Each jaw of a robot's ball gripper is a stack of layers on posts, and the top layer gives it a second pivot, 51 mm above the lower one. The pivot is a fixed 4.4 mm bush; the other jaw's lies 28 mm to the inside, with a like layer at the same height. Three M3 posts end under this layer, 22.9, 56.7 and 88.2 mm ahead of the pivot and 9.1, 18.3 and 2.8 mm to the outside. The 57.15 mm ball is centred 52 mm ahead and 14 mm to the inside, and a camera looks down on it. A knock of 17 N at the tip, up or down, is the worst load. Both jaws swing open by 60°, and 200 of these layers are needed a year.

A knock of 17 N at the tip, 94.5 mm ahead, gives 1.61 N m, which the two pivots take as 1.61 N m/0.051 m = 32 N. On a 4.4 mm bush in 2 mm sheet that is 3.6 MPa, so plain 5052-H32 turns on the bush without a liner.

The shape is a strip 10 mm wide on an arc of 49.5 mm radius, which runs through all three posts. It leaves 3.3 mm beside each 3.4 mm hole. Its inner edge stays 27.6 mm from the ball's centre line, so the camera sees the ball from above. The end is drawn to a point, and the two points stay about 17 mm apart when shut, too narrow for the ball.

Round the pivot the strip widens to an eye of 12.5 mm radius. Two eyes on 28 mm centres pass each other with 3 mm to spare.

The piece is laser-cut, and only the 4.5 mm pivot hole is drilled and reamed. It is flat, so turned over it serves the other jaw.

CAD program (CadQuery, mm):

```python
"""Jaw top tier."""

import math
import cadquery as cq

CLEAR = 3.4  # clearance hole for M3
SHEET = 2
MODULE = 2
TEETH = 14
JAW_Y = MODULE * TEETH / 2
POST_L = 15
PIVOT_HOLE = 4.5
BALL_D = 57.15  # pool ball
BALL_AHEAD = 52
GRIP_R = math.sqrt((BALL_D / 2) ** 2 - (POST_L / 2) ** 2)  # the ball is caught between two tiers
TIER_R = 49.5
TIER_W = 10
TIER_EYE = 12.5
TIER_NECK = 17
TIER_CENTRE = (-BALL_AHEAD, TIER_R - TIER_W / 2 - GRIP_R + JAW_Y)  # from the left jaw's pivot
POST_ANGLES = (-36, 5.5, 47)
TIER_TIP = (58, 1.5)  # angle and radius of the point


def polar(radius, degrees):
    return radius * math.cos(math.radians(degrees)), radius * math.sin(math.radians(degrees))


def tier_point(angle, out=0):
    """A point on the middle line of the left jaw, or so far outside it, from its pivot."""
    x, y = polar(TIER_R + out, -90 - angle)
    return TIER_CENTRE[0] + x, TIER_CENTRE[1] + y


def strip_end(angle, direction):
    """The crown of the strip's round end at an angle of the middle line."""
    x, y = tier_point(angle)
    dx, dy = polar(TIER_W / 2, direction)
    return x + dx, y + dy


POSTS = [tier_point(a) for a in POST_ANGLES]

start, last = POST_ANGLES[0] - 10, POST_ANGLES[-1]
middle = (start + last) / 2
tip, point = TIER_TIP
half = TIER_W / 2

# the curved strip with its round ends
strip = (
    cq.Workplane("XY")
    .moveTo(*tier_point(start, half))
    .threePointArc(tier_point(middle, half), tier_point(last, half))
    .threePointArc(strip_end(last, -180 - last), tier_point(last, -half))
    .threePointArc(tier_point(middle, -half), tier_point(start, -half))
    .threePointArc(strip_end(start, -start), tier_point(start, half))
    .close()
    .extrude(SHEET)
)

# the point
nose = (
    cq.Workplane("XY")
    .moveTo(*tier_point(last, half))
    .threePointArc(tier_point((last + tip) / 2, half - 1), tier_point(tip, point))
    .threePointArc(tier_point(tip + 1.2), tier_point(tip, -point))
    .lineTo(*tier_point(last, -half))
    .close()
    .extrude(SHEET)
)

# the eye around the pivot and the neck that joins it to the strip
eye = cq.Workplane("XY").circle(TIER_EYE).extrude(SHEET)
neck = (
    cq.Workplane("XY")
    .polyline([
        (0, 1.5),
        (-TIER_NECK, 1.5),
        (-TIER_NECK - 3, -TIER_EYE + 0.5),
        (-TIER_NECK, -TIER_EYE),
        (0, -TIER_EYE),
    ])
    .close()
    .extrude(SHEET)
)

post_holes = cq.Workplane("XY").pushPoints(POSTS).circle(CLEAR / 2).extrude(SHEET)
pivot_hole = cq.Workplane("XY").circle(PIVOT_HOLE / 2).extrude(SHEET)

result = strip.union(nose).union(eye).union(neck).cut(post_holes).cut(pivot_hole)
```
